Six RJ45 jacks and their circuit board must be held in a window of a steel plate. Datum: window centre on the plate's back face; z toward the wall, in mm.
- Window 90 × 35, corners R1.5, plate 1.5 thick. The part goes in from behind.
- Board, 99 × 34.4, underside at z 18.5, clamped from behind. Contact tails stand 2.2 below it in rows at y ±13.7, out to x ±45.4.
- Two clinch standoffs, Ø4.2, at x ±51, y 0, reach 20 from the plate's front face toward the wall. The board's lugs, 10 wide and out to x ±55, are screwed to them.
- Jacks at x ±7.2, ±21.6, ±36: bodies 14.2 × 21, stepping at z -2.5 to faces 14.2 × 19 that reach z -4.5.
- Bracket posts behind the plate: keep within |y| 19.4.
- A write-on strip, 84 × 5, sits above the ports.
- Loads: 75 N pull on one jack, toward the room; 100 N punching on the board at either row.
- UL 94 V-0; 100,000 a year.

A tray does both jobs: its floor is the bezel that traps the jacks, and its rim bears the board. The rim's inner edge lies about 2 mm outside each contact row, so the punching force goes almost straight down the side walls. Flanges 2 mm thick lap the plate by 1.2 mm and pass pull and punching on to it.

The bezel is 2 mm thick. Its 86.6 × 19.2 mm opening leaves 0.9 mm under each jack's shoulder, above and below. Behind the strip's 0.3 mm recess, a 75 N pull would bend the bare bezel to about 30 MPa. Ribs 12 mm high, two above and two below each jack, bring that to about 4 MPa and centre the jacks.

Notches 3 mm deep in the end walls clear the outermost tails. Everything draws straight, so the part is moulded in ABS V0 without slides. It has 0.3 mm of play in the window.

The part in FreeCAD (millimetres):

```python
"""Carrier. A tray whose floor is the bezel; its flanges lie on the plate and its rim bears the board.
Here z runs from the bezel's front face toward the wall; the plate's back face, the brief's z 0, lies at z 4.5."""

import FreeCAD as App
import Part
from FreeCAD import Vector
from math import radians, tan

DRAFT, ROOT_R = 0.6, 0.5
PLATE_T = 1.5
PLATE_Z = 3
PLATE_BACK = PLATE_Z + PLATE_T
PORTS, PORT_PITCH = 6, 14.4  # leaves 6 mm from a window's edge to the axis of its clinch standoff
STANDOFF_L = 20
CARRIER_L, CARRIER_W, CARRIER_R, END_WALL, SIDE_WALL, BEZEL_T = 89.4, 34.4, 1.5, 1.4, 1.6, 2
FLANGE_L = 84
FLANGE_W = 1.5
RIB_T = 1.2
RIB_H = 12
JACK_PLAY = 0.1
TAIL_ROOM = 3
STRIP_L, STRIP_W, STRIP_R, STRIP_Y, STRIP_RECESS = 84, 5, 1, 13.4, 0.3
BOARD_Z = PLATE_Z + STANDOFF_L
JACK_H = 21
FACE_H = 19
ROW_Y = 13.7


def ease(depth):
    """How much wider a drafted pocket is at its mouth than at its floor."""
    return 2 * depth * tan(radians(DRAFT))


def rectangle(length, width, z):
    """A rectangular wire centred on the z axis."""
    x, y = length / 2, width / 2
    return Part.makePolygon(
        [Vector(-x, -y, z), Vector(x, -y, z), Vector(x, y, z), Vector(-x, y, z), Vector(-x, -y, z)]
    )


def rounded_rectangle(length, width, radius, z):
    """A rectangular wire with round corners, centred on the z axis."""
    x, y = length / 2 - radius, width / 2 - radius
    corners = [(x, y, 0), (-x, y, 90), (-x, -y, 180), (x, -y, 270)]
    arcs = [Part.makeCircle(radius, Vector(cx, cy, z), Vector(0, 0, 1), a, a + 90) for cx, cy, a in corners]
    edges = []
    for arc, following in zip(arcs, arcs[1:] + arcs[:1]):
        edges += [arc, Part.makeLine(arc.Vertexes[-1].Point, following.Vertexes[0].Point)]
    return Part.Wire(edges)


def drafted_block(length, width, end_z):
    """A block with round corners that narrows from the plate's back face to end_z."""
    shrink = ease(abs(end_z - PLATE_BACK))
    base = rounded_rectangle(length, width, CARRIER_R, PLATE_BACK)
    end = rounded_rectangle(length - shrink, width - shrink, CARRIER_R - shrink / 2, end_z)
    return Part.makeLoft([base, end], True, True)


inner_l, inner_w, depth = CARRIER_L - 2 * END_WALL, CARRIER_W - 2 * SIDE_WALL, BOARD_Z - BEZEL_T
rib_l = (CARRIER_W - SIDE_WALL - JACK_H) / 2

lower = drafted_block(CARRIER_L, CARRIER_W, 0)
upper = drafted_block(CARRIER_L, CARRIER_W, BOARD_Z)
flanges = drafted_block(FLANGE_L, CARRIER_W + 2 * FLANGE_W, PLATE_BACK + BEZEL_T)

pocket = Part.makeLoft(
    [
        rectangle(inner_l, inner_w, BEZEL_T),
        rectangle(inner_l + ease(depth), inner_w + ease(depth), BOARD_Z),
    ],
    True,
    True,
)
root_edges = [
    e for e in pocket.Edges if e.CenterOfMass.z < BEZEL_T + 0.01 and abs(e.CenterOfMass.y) > inner_w / 4
]
pocket = pocket.makeFillet(ROOT_R, root_edges)
carrier = lower.fuse([upper, flanges]).cut(pocket)

# ribs that centre the jacks and brace the bezel, the opening for their faces, the recess for the write-on strip
x, y = RIB_T / 2, rib_l / 2
top_x, top_y = x - ease(RIB_H) / 2, y - ease(RIB_H) / 2
rib = Part.makeWedge(-x, 0, -y, -top_y, -top_x, x, RIB_H, y, top_y, top_x)
rib = rib.rotated(Vector(0, 0, 0), Vector(1, 0, 0), 90)
rib_y = (JACK_H + 2 * JACK_PLAY + rib_l) / 2
ribs = [
    rib.translated(Vector((i - PORTS + 0.5) * PORT_PITCH / 2, side * rib_y, BEZEL_T))
    for i in range(2 * PORTS)
    for side in (-1, 1)
]
opening_w = FACE_H + 2 * JACK_PLAY
opening = Part.makeBox(inner_l, opening_w, BEZEL_T, Vector(-inner_l / 2, -opening_w / 2, 0))
strip = Part.Face(
    rounded_rectangle(STRIP_L + 2 * STRIP_RECESS, STRIP_W + 2 * STRIP_RECESS, STRIP_R, 0)
).extrude(Vector(0, 0, STRIP_RECESS))
strip = strip.translated(Vector(0, STRIP_Y, 0))
carrier = carrier.fuse(ribs).cut(opening).cut(strip)

# notches in the end walls clear the outermost contact tails
notches = [
    Part.makeBox(
        CARRIER_L, TAIL_ROOM, TAIL_ROOM, Vector(-CARRIER_L / 2, row_y - TAIL_ROOM / 2, BOARD_Z - TAIL_ROOM)
    )
    for row_y in (-ROW_Y, ROW_Y)
]
result = carrier.cut(notches).removeSplitter()
Part.show(result)
```
